- One of twelve coils of a 200 V servo motor, four in series a phase.
- Datum: motor axis, the tooth pointing along +y, the 95 mm core from z = 0 up.
- Bobbin: drum 9.3 wide across x, from z = -1.7 to 96.7, corners rounded 1.6. Its cheeks leave y = 26.15 to 39.75 free.
- Neighbouring coils: a 0.2 mm film stands in the middle of each slot, on planes through the axis at 15° either side of the tooth.
- Connection board: z = -10.6 to -9, drilled to suit the coil; both ends are soldered there.
- Current 13 A rms, 56 A crest. The torque needs at least 190 ampere-turns rms.
- Varnished after assembly; class F heat.
- Needed: 240,000 a year.

190 ampere-turns at 13 A make 15 turns. Enamelled copper of 1.6 mm carries 13 / 2.01 = 6.5 A/mm².

The slot narrows toward the axis, so the layers shorten. Eight turns at 1.7 mm pitch fill the 13.6 mm between the cheeks. Five lie in the grooves of the first layer, then two more near the yoke. One more turn at the axis end of the second layer would run into the film.

The wire is laid turn by turn on its bobbin. It bends at 2.4 mm radius on the first layer, following the drum's corners, and wider on each layer above. The last turn crosses the one before it at the board's end and still clears the board by about 0.5 mm.

Both tails leave toward the board and stand 1.2 mm through it for soldering.

CAD program (CadQuery, mm):

```python
"""Stator coil."""

import math
import cadquery as cq

SHEET_T = 0.5
SHEETS = 190
STACK_L = SHEETS * SHEET_T
SLOT_FLOOR = 40.8
BOBBIN_PLAY = 0.05
DRUM_W = 9.3
DRUM_END = 1.7
CHEEK_T = 1
CHEEK_REAR = 9
WIRE_D, WIRE_PITCH, WIRE_BEND_R, ENAMEL = 1.6, 1.7, 2.4, 0.03
LAYERS = [(8, 0, 1), (5, 5.5, -1), (2, 1, 1)]  # turns, pitches from the yoke to the first of them, and 1 if they are laid toward the bore
WIRE_X, WIRE_Y = (DRUM_W + WIRE_D) / 2 + ENAMEL, SLOT_FLOOR - BOBBIN_PLAY - CHEEK_T - WIRE_PITCH / 2  # the first turn
LAYER_STEP = WIRE_PITCH * math.cos(math.radians(30))  # along the slot each layer lies in the grooves of the last
BOARD_T = 1.6
COIL_TAIL = CHEEK_REAR + BOARD_T + 1.2


def coil_runs():
    """Where the wire runs along the tooth, in the order of winding: across, radial, layer."""
    return [(side * (WIRE_X + layer * LAYER_STEP), WIRE_Y - (first + way * k) * WIRE_PITCH, layer)
            for layer, (turns, first, way) in enumerate(LAYERS) for k in range(turns) for side in (-1, 1)]


def coil_corners():
    """The wire's middle line as corners, each with its bend radius. The stack stands from z = 0 up; both tails point down."""
    runs = coil_runs()
    corners = [(cq.Vector(*runs[0][:2], -COIL_TAIL), 0)]
    for k, pair in enumerate(zip(runs, runs[1:])):
        under = max(run[2] for run in pair) + (k == len(runs) - 3)  # the last turn crosses the one before it
        rise = DRUM_END + ENAMEL + WIRE_D / 2 + WIRE_PITCH * under
        corners += [(cq.Vector(x, y, -rise if k % 2 else STACK_L + rise), WIRE_BEND_R + LAYER_STEP * layer) for x, y, layer in pair]
    return corners + [(cq.Vector(*runs[-1][:2], -COIL_TAIL), 0)]


corners = coil_corners()
wire = []
here = corners[0][0]
for (before, _), (corner, radius), (after, _) in zip(corners, corners[1:], corners[2:]):
    back, on = (before - corner).normalized(), (after - corner).normalized()
    bend = corner + back * radius
    wire.append(cq.Edge.makeLine(here, bend))
    here = corner + on * radius
    wire.append(cq.Edge.makeTangentArc(bend, back * -1, here))
wire.append(cq.Edge.makeLine(here, corners[-1][0]))
path = cq.Workplane(obj=cq.Wire.assembleEdges(wire))

coil = (
    cq.Workplane("XY", origin=corners[0][0].toTuple())
    .circle(WIRE_D / 2)
    .sweep(path, transition="transformed")
)

result = coil
```
